This cover closes the back of a robot's lower body. It takes a hand's push and no other load.

Datum: robot's centre on the floor; y to the rear.

- Below: a band at 163 mm height, 598 × 444 mm in plan. Above: a waist strip, 456 × 318 mm, starting at 572 mm; overlap it.
- A front cover of the same outline meets it at y = 0 with a 1.5 mm gap. M4 screws enter that cover's lugs from outside, 12 mm behind the seam, at 240 and 500 mm on both flanks.
- Frame posts at x = ±170 take M4 cap screws from behind at the same heights, through spacers bonded inside this cover.
- A lift arm, 12 wide × 30 mm high, passes through at x = 56. Its centre travels from 219 mm up past the top. Keep 25 mm beyond its lowest place.
- A moving frame passes at y = 250; keep 25 mm from it.
- 60 a year, and as many front covers.

A cover nearly 600 mm wide, in a run of 60, suits vacuum forming in ABS. The mould stands about 200 mm high on some 540 × 440 mm and stretches the sheet to about 2.6 times its area, so a wall that averages 3 mm takes an 8 mm sheet. Since the front cover shares the outline, one mould makes both and draws 120 times a year. The flanks are drafted 2.5° so that each half releases; the two meet in a faint crease.

The body flares from 484 mm at the waist to about 590 mm at its foot, and its top curls inward over the waist strip. That narrows the gap to about 2 mm at the back and 7 mm at the corners, and stiffens the edge.

The arm's slot is 22 mm wide, 5 mm clear each side. It begins at 178 mm, 26 mm below the arm's lowest edge, and runs out through the top. Only 14 mm of shell remains under it, the weakest place. Taken as a beam between the posts, 340 mm apart, the cover bends that 14 × 3 mm strip with 7.6 N m when a hand pushes with 100 N at the slot. Alone, the strip would bear 360 MPa, and ABS yields near 40. So an ABS frame 14 mm thick is bonded inside, under the slot and up both sides of it to 130 mm above the cover's lower edge. Under the slot, frame and wall together are 17 mm thick and at least 13.5 mm high, which brings the stress down to 12 MPa. The frame's legs stand 8 mm back from the slot's edges and leave room for a brush strip there. The model still lacks the bonded spacers.

Four 9 mm holes in the back admit cap screws and a driver. Four 4.5 mm holes in the flanks take the front cover's screws.

CAD program (CadQuery, mm):

```python
"""Lower rear shell."""

import math
import cadquery as cq

UP = (0, 0, 1)
BACK = (0, 1, 0)
CLEAR = {3: 3.4, 4: 4.5, 5: 5.5, 6: 6.6, 8: 9}
FAR = 700  # a cut that reaches past everything
CORNER_R, SIDE_R, SHELL_T, SEAM = 38, 1400, 3, 1.5
SHELL_DRAFT = 2.5  # the halves meet at the sides in a faint crease
LOWER_ROWS = [(150, 298, 222), (265, 277, 200), (375, 262, 186), (480, 250, 176), (584, 242, 171)]
LOWER_Z, WAIST_Z, WAIST_R = 164, 600, 24
WRAP_T = 4
LIFT_SLOT_W, FINGER_GAP = 22, 26  # no end of a stroke closes to less than a finger's 25 to ISO 13854
SLOT_FRAME, BRUSH_ROOM = (20, 14, 130), 8  # slot frame: width of a leg, thickness, height; room between a leg and the slot
LOWER_LUG_Z = (240, 500)
LUG_SCREW_Y = 12
POST_X = 170
BOSS_WELL = 9
LOWER_BOSS_Z = (240, 500)
CARRIAGE_LOW = 197
LOWER_STROKE = 810
LOWER_X = 56
LOWER_ARM = (12, 30)
ARM_RISE = 22
ARM_LEADS = 20
ARM_LOW = CARRIAGE_LOW + ARM_RISE
LIFT_SLOT_Z = (ARM_LOW - LOWER_ARM[1] / 2 - FINGER_GAP, ARM_LOW + LOWER_STROKE + LOWER_ARM[1] / 2 + ARM_LEADS + FINGER_GAP)


def shell_section(z, w, d, inset, reach):
    """The front half of the body's plan, up to y = reach."""
    draft = math.radians(SHELL_DRAFT)
    ox, oy = w - SIDE_R * math.cos(draft), SIDE_R * math.sin(draft)
    side, corner = SIDE_R - inset, CORNER_R - inset
    turn = math.asin((d - CORNER_R + oy) / (side - corner))
    flat = ox + (side - corner) * math.cos(turn)
    stop = math.asin((oy - reach) / side)

    def on_side(a):
        return ox + side * math.cos(a), oy - side * math.sin(a)

    a = (math.pi / 2 + turn) / 2
    bend = (flat + corner * math.cos(a), CORNER_R - d - corner * math.sin(a))
    blend, middle, end = on_side(turn), on_side((turn + stop) / 2), on_side(stop)
    return (
        cq.Workplane("XY", origin=(0, 0, z))
        .moveTo(-flat, inset - d)
        .lineTo(flat, inset - d)
        .threePointArc(bend, blend)
        .threePointArc(middle, end)
        .lineTo(-end[0], end[1])
        .threePointArc((-middle[0], middle[1]), (-blend[0], blend[1]))
        .threePointArc((-bend[0], bend[1]), (-flat, inset - d))
        .close()
        .val()
    )


def lower_body(inset, reach):
    """The flared lower body, which curls in toward the waistband."""
    z, w, d = LOWER_ROWS[-1]
    rise = [(WAIST_Z + 1 - z) * k / 4 for k in range(5)]
    flare = cq.Solid.makeLoft([shell_section(*row, inset, reach) for row in LOWER_ROWS])
    curl = cq.Solid.makeLoft(
        [shell_section(z + h, w, d, WAIST_R - math.sqrt((WAIST_R - inset) ** 2 - h * h), reach) for h in rise]
    )
    return cq.Workplane(obj=flare).union(cq.Workplane(obj=curl))


def on_seams(body, heights):
    """Places inside both side seams, with x outward and y toward the rear."""

    def flank(z):
        line = cq.Edge.makeLine(cq.Vector(0, 0, z), cq.Vector(FAR, 0, z))
        return max(v.X for v in line.intersect(body.val()).Vertices())

    places = []
    for z in heights:
        low, high = flank(z - 5), flank(z + 5)
        for side in (-1, 1):
            at = cq.Vector(side * (low + high) / 2, 0, z)
            rise = cq.Vector(side * (high - low), 0, 10)
            places.append(cq.Location(cq.Plane(at, cq.Vector(*BACK).cross(rise) * side, rise * side)))
    return places


SHELL_FLANK = (SIDE_R - SHELL_T, SHELL_DRAFT)


def lug_seat(radius, slant):
    """Where the screw enters a lug's bowed face, with z outward."""
    start = math.radians(slant)
    a = math.asin(math.sin(start) + LUG_SCREW_Y / radius)
    return cq.Location(
        cq.Plane((radius * (math.cos(a) - math.cos(start)), LUG_SCREW_Y, 0), UP, (math.cos(a), math.sin(a), 0))
    )


def flank_seats(body, heights):
    half_turn = cq.Location(cq.Vector(0, 0, 0), cq.Vector(0, 0, 1), 180)
    return [half_turn * lug * lug_seat(*SHELL_FLANK) for lug in on_seams(body, heights)]


def slot_frame(body):
    """Bonded inside, round the foot of the lift's slot. It is drawn 1 into the wall, so that the two make one solid."""
    (leg, t, h), gap = SLOT_FRAME, LIFT_SLOT_W / 2 + BRUSH_ROOM
    half = [(gap + leg, LOWER_Z), (gap + leg, LOWER_Z + h), (gap, LOWER_Z + h), (gap, LIFT_SLOT_Z[0] - 0.5)]
    outline = half + [(-x, z) for x, z in reversed(half)]
    return (
        cq.Workplane("XZ", origin=(-LOWER_X, 0, 0))
        .polyline(outline)
        .close()
        .extrude(FAR)
        .edges("|Y")
        .edges(">>Z[1]")
        .fillet(3)
        .edges("|Y and >Z")
        .fillet(4)
        .intersect(body.translate((0, -1, 0)))
        .cut(body.translate((0, t, 0)))
    )


# A formed half, trimmed to its box.
inner = lower_body(SHELL_T, 4)
trim = (
    cq.Workplane("XY")
    .box(2 * FAR, FAR - SEAM / 2, WAIST_Z - LOWER_Z, centered=(True, False, False))
    .translate((0, -FAR, LOWER_Z))
)
shell = lower_body(0, 2).cut(inner).intersect(trim)

# A rear shell is drawn facing the front like its twin, and turned round when placed.
lift_slot = (
    cq.Workplane("XZ")
    .center(-LOWER_X, sum(LIFT_SLOT_Z) / 2)
    .rect(LIFT_SLOT_W, LIFT_SLOT_Z[1] - LIFT_SLOT_Z[0])
    .extrude(FAR)
    .edges("|Y")
    .fillet(8)
)
boss_wells = (
    cq.Workplane("XZ")
    .pushPoints([(x, z) for x in (-POST_X, POST_X) for z in LOWER_BOSS_Z])
    .circle(BOSS_WELL / 2)
    .extrude(FAR)
)
shell = shell.cut(lift_slot).cut(boss_wells)
for seat in flank_seats(inner, LOWER_LUG_Z):
    shell = shell.cut(cq.Workplane(cq.Plane(seat)).circle(CLEAR[4] / 2).extrude(2 * WRAP_T, both=True))

result = shell.union(slot_frame(inner))
```
